- One half of a robot's panning head. With its partner on the other side of y = 0 it encloses a servo and carries an ultrasonic board. This half lies toward −y.
- Datum: pan axis, z up, front toward −x.
- Servo: case x = −16.7 to 6.1, 12.2 wide, z = −2.4 to 20.3; lugs x = −21.5 to 10.9, z = 1.9 to 4.4.
- The board's back stands at x = −25.9, z = −0.8 to 20.8. Its 3.2 holes on this side are at y = −22, z = 2.2 and 17.8. The board weighs about 10 g with its parts.
- A later tilt stage pivots at x = −28, z = 26.9 on a 5.2 journal with a 9.2 shoulder; the journal's end is at y = −19.2.
- Servo stall torque: 0.15 N m.
- Pupils assemble it. 20,000 a year.

The servo's lugs are the natural grip, so each half has a pocket for the case, open above and below, and a 2.65 slot for the 2.5 lugs. Closing the halves traps the servo without screws of its own. Two 16 long tapping screws pass just beyond the case's ends, at x = −19.7 and 8.6.

It is moulded in ABS, and the mould opens along y. The servo box has 2.5 of wall beside the case. Its ends and underside lean 3 degrees, where the mould's halves shut on each other.

A shelf carries a 2.5 thick cheek out to y = −15. The cheek's front edge backs the board, and a cable tie through the board's holes goes over the cheek's top edge, behind the ear at about x = −15, and back through the cheek's window. That needs no inserts or extra screws.

The ear has a radius of 5.5 and bears the stepped pivot. A core pin hollows the pivot from inside, so that the plastic there isn't a thick lump.

The model, in FreeCAD:

```python
"""Left bracket."""

import math
import FreeCAD as App
import Part
from FreeCAD import Vector

DRAFT = 1
SLOPE = math.tan(math.radians(DRAFT))
SHUT_OFF = 3  # lean of the faces beside which a mould's halves shut on each other
SHUT_SLOPE = math.tan(math.radians(SHUT_OFF))
TAPPER_HOLE = 2.4
SERVO_L, SERVO_W, SERVO_LUGS, SERVO_LUG_T, SERVO_AXIS = 22.8, 12.2, 32.3, 2.5, 6.1
SERVO_MID = SERVO_AXIS - SERVO_L / 2
LUG_Z = 1.9
BOX_FRONT, BOX_REAR = -22.9, 10.9  # the box's ends where they meet the cheek's leg and tip
BOX_Y, BOX_Z, BOX_HEEL = 8.6, 0.15, 2.5
SHELF_Z, SHELF_TOP, SHELF_Y = 9.5, 12.2, 14.2
CHEEK_IN, CHEEK_OUT, CHEEK_FRONT, CHEEK_KNEE = 12.5, 15, -25.9, (-11.5, 29.9)
EAR = (-28, 26.9)
EAR_R = 5.5
CHEEK_WINDOW = [(-16, 13.4), (-0.6, 13.4), (-10.5, 22.6), (-16, 22.6)]
HEAD_SCREWS = [(-19.7, 7.1), (8.6, 7.1)]


def prism(points, direction):
    """A closed polygon through the points, extruded along direction."""
    return Part.Face(Part.makePolygon(points + points[:1])).extrude(direction)


def bracket_block(side):
    """The servo box and the shelf of one bracket half, drafted along y, before the pockets. Both ends and the underside lean by the shut-off angle."""
    length = 2 * abs(BOX_FRONT)
    corners = [(0, BOX_Z - BOX_Y * SHUT_SLOPE), (BOX_Y, BOX_Z), (BOX_Y, SHELF_Z), (SHELF_Y, SHELF_Z + (SHELF_Y - BOX_Y) * SLOPE), (SHELF_Y, SHELF_TOP + SHELF_Y * SLOPE), (0, SHELF_TOP)]
    block = prism([Vector(-length, side * y, z) for y, z in corners], Vector(2 * length, 0, 0))
    height = 2 * SHELF_TOP
    corners = [(BOX_FRONT, 0), (BOX_REAR, 0), (BOX_REAR, CHEEK_OUT), (BOX_FRONT, CHEEK_OUT)]
    ends = prism([Vector(x + (CHEEK_IN - y) * SHUT_SLOPE, side * y, -height) for x, y in corners], Vector(0, 0, 2 * height))
    block = block.common(ends).removeSplitter()
    heel = Vector(BOX_REAR, side * BOX_Y / 2, 0)
    edge = min(block.Edges, key=lambda e: e.CenterOfMass.distanceToPoint(heel))
    return block.makeFillet(BOX_HEEL, [edge])


def servo_outline(y, inset):
    """Outline of the servo's case and lugs at y, drawn in by inset."""
    case = SERVO_L / 2 + 0.1 - inset
    case_low, case_high = -2 + inset, SHELF_TOP + 2 - inset
    lugs = SERVO_LUGS / 2 + 3 - inset
    lug_mid = LUG_Z + SERVO_LUG_T / 2
    lug_half = (SERVO_LUG_T + 0.15) / 2 - inset
    lug_low, lug_high = lug_mid - lug_half, lug_mid + lug_half
    corners = [(-case, case_low), (case, case_low), (case, lug_low), (lugs, lug_low), (lugs, lug_high), (case, lug_high),
               (case, case_high), (-case, case_high), (-case, lug_high), (-lugs, lug_high), (-lugs, lug_low), (-case, lug_low)]
    points = [Vector(SERVO_MID + x, y, z) for x, z in corners]
    return Part.makePolygon(points + points[:1])


def bracket_half(side, screw_hole):
    outward = Vector(0, side, 0)
    thickness = outward * (CHEEK_OUT - CHEEK_IN)

    leg = BOX_FRONT + 0.6
    corners = [(BOX_REAR, SHELF_TOP - 0.4), (BOX_REAR, SHELF_TOP + 0.4), CHEEK_KNEE, (EAR[0] + 0.8, EAR[1] + EAR_R - 0.1), EAR, (CHEEK_FRONT, EAR[1]), (CHEEK_FRONT, 0.4),
               (BOX_FRONT, 0.4), (BOX_FRONT, SHELF_Z + 0.4), (leg, SHELF_Z + 0.4), (leg, SHELF_TOP - 0.4)]
    cheek = prism([Vector(x, side * CHEEK_IN, z) for x, z in corners], thickness)
    knee = Vector(CHEEK_KNEE[0], side * (CHEEK_IN + CHEEK_OUT) / 2, CHEEK_KNEE[1])
    cheek = cheek.makeFillet(4, [e for e in cheek.Edges if e.CenterOfMass.distanceToPoint(knee) < 0.01])
    cheek = cheek.fuse(Part.makeCylinder(EAR_R, CHEEK_OUT - CHEEK_IN, Vector(EAR[0], side * CHEEK_IN, EAR[1]), outward))
    window = prism([Vector(x, side * CHEEK_IN, z) for x, z in CHEEK_WINDOW], thickness)
    middle = side * (CHEEK_IN + CHEEK_OUT) / 2
    window = window.makeFillet(0.8, [e for e in window.Edges if abs(e.CenterOfMass.y - middle) < 0.01])
    cheek = cheek.removeSplitter().cut(window)

    # rib under the shelf
    rib = Part.makeCone(1.7, 1.7 - 4.4 * math.tan(math.radians(2)), 4.4, Vector(-1.5, side * BOX_Y, SHELF_Z + 0.2), outward)
    half = bracket_block(side).fuse(cheek).removeSplitter().fuse(rib).removeSplitter()

    # pocket for the servo's case and slot for its lugs
    slope = math.tan(math.radians(0.6))
    depth = SERVO_W / 2
    pocket = Part.makeLoft([servo_outline(0, 0), servo_outline(side * depth, depth * slope)], True, True)
    half = half.cut(pocket)

    radius = screw_hole / 2 + 0.1
    for x, z in HEAD_SCREWS:
        half = half.cut(Part.makeCone(radius, radius - BOX_Y * slope, BOX_Y, Vector(x, 0, z), outward))
    return half.removeSplitter()


def pivot_core():
    """The hollow of the left ear's pin, from the cheek's inner face."""
    return Part.makeCone(1.4, 1.2, CHEEK_OUT - CHEEK_IN + 2.6, Vector(EAR[0], -CHEEK_IN, EAR[1]), Vector(0, -1, 0))


bracket = bracket_half(-1, TAPPER_HOLE)
# stepped pivot pin for a tilt stage
pin_base = Vector(EAR[0], -CHEEK_OUT, EAR[1])
pin = Part.makeCone(4.6, 4.5, 1.2, pin_base, Vector(0, -1, 0))
pin = pin.fuse(Part.makeCone(2.6, 2.5, 4.2, pin_base, Vector(0, -1, 0))).removeSplitter()
bracket = bracket.fuse(pin).removeSplitter()
bracket = bracket.makeChamfer(0.4, [e for e in bracket.Edges if e.CenterOfMass.y < -CHEEK_OUT - 4.1])
bracket = bracket.cut(pivot_core())

result = bracket.removeSplitter()
Part.show(result)
```
